On top of a hollow post, this piece takes the end bracket of a cable chain, from which cables turn down into the post. The datum is the post's axis; x runs along the chain.
- Post: tube 40 (x) by 80 (y) outside, wall 2, fixed underneath. Its bore stays open.
- Bracket: two M6 screws with nuts in the bracket, at x -98.5, y -50 and +72. Its two feet measure 12 by 16 round the screws.
- The chain loads the bracket with up to 100 N downward.
- The screws go in from below.
- One for each machine, 30 a year.

The bracket sits well to one side of the post, so this is a small cantilever: 78 mm from the tube's wall to the screws. In 5 mm S235, 146 wide, 100 N gives 7,850 / 608 = 13 MPa. It stays flat without a folded edge or a gusset, and is one laser cut.

The plate is 140 x 146 and lies off centre on the post, from x -114 to +26 and from y -62 to +84. That puts 12 mm beyond each screw in y, so the bracket's feet rest fully on it. On the far side only 6 mm stand out past the tube, enough for the weld.

The opening repeats the tube's bore, 36 x 76 with 3 mm corners. The two screw holes are 6.6 mm.

The part in CadQuery (millimetres):

```python
"""Chain shelf."""

import math
import cadquery as cq


def row(count, pitch, middle=0):
    return [middle + pitch * (k - (count - 1) / 2) for k in range(count)]


CLEAR = {5: 5.5, 6: 6.6, 8: 9, 10: 11, 12: 13.5, 16: 17.5, 20: 22}
HOME = -235  # the carriage over the table's middle
SAG = 1.2
X_CHAIN_PITCH = 88
X_CHAIN_WIDTH = 106
X_CHAIN_STRAIGHT = 17
LINK_EAR = 8
LANE = 11
CHAIN_X = 280
CHAIN_END_X = CHAIN_X - HOME - X_CHAIN_PITCH * (X_CHAIN_STRAIGHT - 0.5 - sum(math.cos(math.radians(slope)) for slope in row(7, SAG)))
DUCT_X = -223
DUCT = (40, 80)
SHELF_T = 5

ears = row(2, X_CHAIN_WIDTH + 2 * LINK_EAR)

duct_opening = (
    cq.Workplane("XY")
    .rect(DUCT[0] - 4, DUCT[1] - 4)
    .extrude(SHELF_T)
    .edges("|Z")
    .fillet(3)
)

ear_holes = (
    cq.Workplane("XY")
    .pushPoints([(CHAIN_END_X - DUCT_X, LANE + y) for y in ears])
    .circle(CLEAR[6] / 2)
    .extrude(SHELF_T)
)

shelf = (
    cq.Workplane("XY")
    .center(-44, LANE)
    .rect(140, 146)
    .extrude(SHELF_T)
    .edges("|Z")
    .fillet(6)
    .cut(duct_opening)
    .cut(ear_holes)
)

result = shelf
```
